This side plate takes the tilt servo's torque from a coupling to the plate that carries the camera. Origin: the tilt axis, y towards the camera plate.

- Coupling: 25.4 mm flange against the inner face, four threaded 6-32 holes at 45° on a 19.56 mm circle. A centre screw, head 5.6 mm across, stands 1.8 mm proud of the flange and is driven through this part.
- Camera plate: underside at y = 22.9 mm, 6 mm thick, 50.8 mm wide, square to this part. It will be cut to suit the joint, and it is fitted last, from above, with a screwdriver.
- Torque: 0.63 N·m, either way.
- Environment: indoors, dry.
- 1,500 a year.

The torque has to leave through the top edge, so I put the joint as wide as the camera plate allows. Two tabs, each 12.2 mm wide, stand 33.2 mm apart between centres and pass through the plate's 6 mm. They keep the plate from sliding: a stall force along it, 25.9 mm from the axis, is 630 / 25.9 = 24 N, or 0.33 MPa in shear if one tab takes it all. They cannot keep it from tipping, as they slide in its slots. The screw between them does that, by holding the plate down on the 21 mm edge, and pulls at most 630 / 10.5 = 60 N. With 5 mm of its 2.9 mm thread in the edge, that is 60 / (π × 2.9 × 5) = 1.3 MPa in shear. Both are little for ABS, so I laser-cut the part from 6 mm sheet.

Below the tabs the shape is a 45.8 mm disc, with shoulders that run out at 45° to the full 45.4 mm width of the tabs.

A 2.3 mm pilot, 8 mm deep, goes into the edge between the tabs for the screw that holds the camera plate down. The 6 mm sheet leaves 1.85 mm on each side of it.

A 12.7 mm centre hole clears the coupling's screw head and the driver. Four 3.7 mm holes around it take the 6-32 screws.

CAD program (OpenSCAD, mm):

```openscad
// Drive cheek.

$fn = 96;

T = 6.0;
CLEAR = 3.7;         // passes a 6-32 screw
PILOT = 2.3;         // for the camera plate's tapping screw
PILOT_DEPTH = 8.0;
HUB_PCD = 19.56;
HUB_HOLES = [for (a = [45, 135, 225, 315]) HUB_PCD / 2 * [cos(a), sin(a)]];
CHEEK_D = 45.8;
CHEEK_W = 45.4;
CHEEK_TAB = 12.2;
CHEEK_BORE = 12.7;
CHEEK_TOP = 22.9;
CHEEK_SHOULDER = 18.0;
eps = 0.01;

module tabs() {
    polygon([
        [0, CHEEK_SHOULDER - CHEEK_W / 2],
        [CHEEK_W / 2, CHEEK_SHOULDER],
        [CHEEK_W / 2, CHEEK_TOP + T],
        [-CHEEK_W / 2, CHEEK_TOP + T],
        [-CHEEK_W / 2, CHEEK_SHOULDER]
    ]);
}

module gap() {
    translate([0, CHEEK_TOP + T])
        square([CHEEK_W - 2 * CHEEK_TAB, 2 * T], center = true);
}

module pilot() {
    translate([0, CHEEK_TOP + eps, T / 2])
        rotate([90, 0, 0])
            cylinder(d = PILOT, h = PILOT_DEPTH + eps);
}

// A disc with two tabs and a pilot hole between them.
module cheek() {
    difference() {
        linear_extrude(T)
            difference() {
                union() {
                    circle(d = CHEEK_D, $fn = 192);
                    tabs();
                }
                gap();
            }
        pilot();
    }
}

difference() {
    cheek();
    translate([0, 0, -eps])
        cylinder(d = CHEEK_BORE, h = T + 2 * eps);
    for (p = HUB_HOLES)
        translate([p.x, p.y, -eps])
            cylinder(d = CLEAR, h = T + 2 * eps);
}
```
